Design the face that four doors shut against on a robot's medicine store, 200 a year. Heights are from the floor, widths from the middle.

- Frame: 549 wide, 294 to 1198 high. M4 threads at ±264.5 (heights 400, 650, 842, 1092), ±200 (746) and ±70 (746 and 1188).
- Cells: two side by side on floors at 345 and 787, each 360 high, with side walls at 251.5 and a partition in the middle.
- Locks: bodies 86 x 22, centred at ±53, heights 721.5 and 1163.5. They must come out forwards on plates held by M4 screws at ±105, same heights.
- Three 10 mm passages at height 1188, at 0 and ±200.

The closed doors lie 6 mm in front. A seal with a 4 mm foot is bonded round each opening. Each shut door pushes outward on its lock with about 21 N. In front of the frame there is 20 mm of depth at the doors' top edge and 30 at their bottom edge.

Seals and locks take their position from this face, so I make it one sheet: 2 mm steel, laser cut with every opening in one set-up, then powder coated.

The four openings are 210 x 358 with 8 mm corners. They start at floor level, so a bag slides out without a step. Their top edges lie 7 mm below the lock openings, room for the seal's 4 mm foot.

The lock openings are 88 x 23, large enough for a lock to pass. The plates' outer screws go into clinch nuts here. The screws at ±70 reach the frame, so a pull on a locked door isn't left to the sheet.

Top and bottom are folded outward, 16 and 20 from the frame, to stiffen the short edges.

CAD program (CadQuery, mm):

```python
"""Jamb. The face that the four doors shut on, with a sill and a head. Z is the height from the floor, Y the width from the middle; -X is outward, and the sheet's back lies at X = -204."""

import cadquery as cq

SEAM_Z = 746  # between the tiers
TIER = 442  # pitch of shelves, hinges and locks
TUBE = 20
LINER_X = 204
LINER_Y = 252.5
SHIM_T = 1.5
RIVET_NUT_HEAD = 0.5
CLINCH_HOLE = {3: 4.2, 4: 5.4}
DECK_SCREW_Y = (-200, 0, 200)
SHELF_H = 31
BAY_H = 360
JAMB_T, JAMB_LIP, JAMB_Z, JAMB_SCREWS = 2, (20, 16), (297, 1205), 125
CELL_Y = (28, 238)
CELL_R = 8
DOOR_PAN_H = 390
STRIKER_Y = -70
STRIKER_T = 3
LOCK_SIZE = (42, 86, 22)
LOCK_MID = 17
LOCK_PLATE_SCREWS = (-105, 105)
CLEAR = {3: 3.4, 4: 4.5, 5: 5.5, 6: 6.6, 8: 9}
FRAME_Y = LINER_Y + SHIM_T + RIVET_NUT_HEAD + TUBE
RAIL_Y = FRAME_Y - TUBE / 2
RING_Z = (SEAM_Z - TIER, SEAM_Z, SEAM_Z + TIER)
TIER_Z = (SEAM_Z - TIER / 2, SEAM_Z + TIER / 2)  # middle of each bay
LINER_FOOT = TUBE / 2 - TIER / 2  # this and the next two from the bay's middle
SHELF_Z = LINER_FOOT + SHELF_H
LOCK_Z = (DOOR_PAN_H + STRIKER_T) / 2
JAMB_X = -LINER_X - JAMB_T
CELL_W, CELL_H, CELL_MID = CELL_Y[1] - CELL_Y[0], BAY_H - 2, (sum(CELL_Y) / 2, SHELF_Z + BAY_H / 2 - 1)
BOTH = (-1, 1)


def in_both_tiers(offset):
    return [z + side * offset for z in TIER_Z for side in BOTH]


JAMB_HOLES = [
    *[(end * RAIL_Y, z) for end in BOTH for z in in_both_tiers(JAMB_SCREWS)],
    *[(y, SEAM_Z) for y in DECK_SCREW_Y if y],
    *[(end * STRIKER_Y, z) for z in RING_Z[1:] for end in BOTH],  # over each bolt: these hold the lock plates' ears, and take a pull on a locked door
]
LOCK_NUTS = [(y, z + LOCK_Z) for z in TIER_Z for y in LOCK_PLATE_SCREWS]

low, high = JAMB_Z
bend_x, bend_low, bend_high = JAMB_X - JAMB_T, low + 2 * JAMB_T, high - 2 * JAMB_T  # centres of the bends
sheet = (
    cq.Workplane("XZ", origin=(0, FRAME_Y, 0))
    .moveTo(-LINER_X - JAMB_LIP[0], low)
    .lineTo(bend_x, low)
    .tangentArcPoint((-LINER_X, bend_low), relative=False)
    .lineTo(-LINER_X, bend_high)
    .tangentArcPoint((bend_x, high), relative=False)
    .lineTo(-LINER_X - JAMB_LIP[1], high)
    .lineTo(-LINER_X - JAMB_LIP[1], high - JAMB_T)
    .lineTo(bend_x, high - JAMB_T)
    .tangentArcPoint((JAMB_X, bend_high), relative=False)
    .lineTo(JAMB_X, bend_low)
    .tangentArcPoint((bend_x, low + JAMB_T), relative=False)
    .lineTo(-LINER_X - JAMB_LIP[0], low + JAMB_T)
    .close()
    .extrude(2 * FRAME_Y)
)

cells = (
    cq.Workplane("YZ", origin=(JAMB_X, 0, 0))
    .pushPoints([(end * CELL_MID[0], z + CELL_MID[1]) for z in TIER_Z for end in BOTH])
    .rect(CELL_W, CELL_H)
    .extrude(JAMB_T)
    .edges("|X")
    .fillet(CELL_R)
)
locks = (  # the locks come out through these
    cq.Workplane("YZ", origin=(JAMB_X, 0, 0))
    .pushPoints([(end * (STRIKER_Y + LOCK_MID), z + LOCK_Z) for z in TIER_Z for end in BOTH])
    .rect(LOCK_SIZE[1] + 2, LOCK_SIZE[2] + 1)
    .extrude(JAMB_T)
    .edges("|X")
    .fillet(1)
)

jamb = (
    sheet.cut(cells)
    .cut(locks)
    .copyWorkplane(cq.Workplane("YZ", origin=(JAMB_X, 0, 0)))
    .pushPoints(JAMB_HOLES)
    .circle(CLEAR[4] / 2)
    .cutBlind(JAMB_T)
    .pushPoints(LOCK_NUTS)
    .circle(CLINCH_HOLE[4] / 2)
    .cutBlind(JAMB_T)
    .pushPoints([(y, RING_Z[2]) for y in DECK_SCREW_Y])  # round the deck's standoffs
    .circle(5)
    .cutBlind(JAMB_T)
)

result = jamb
```
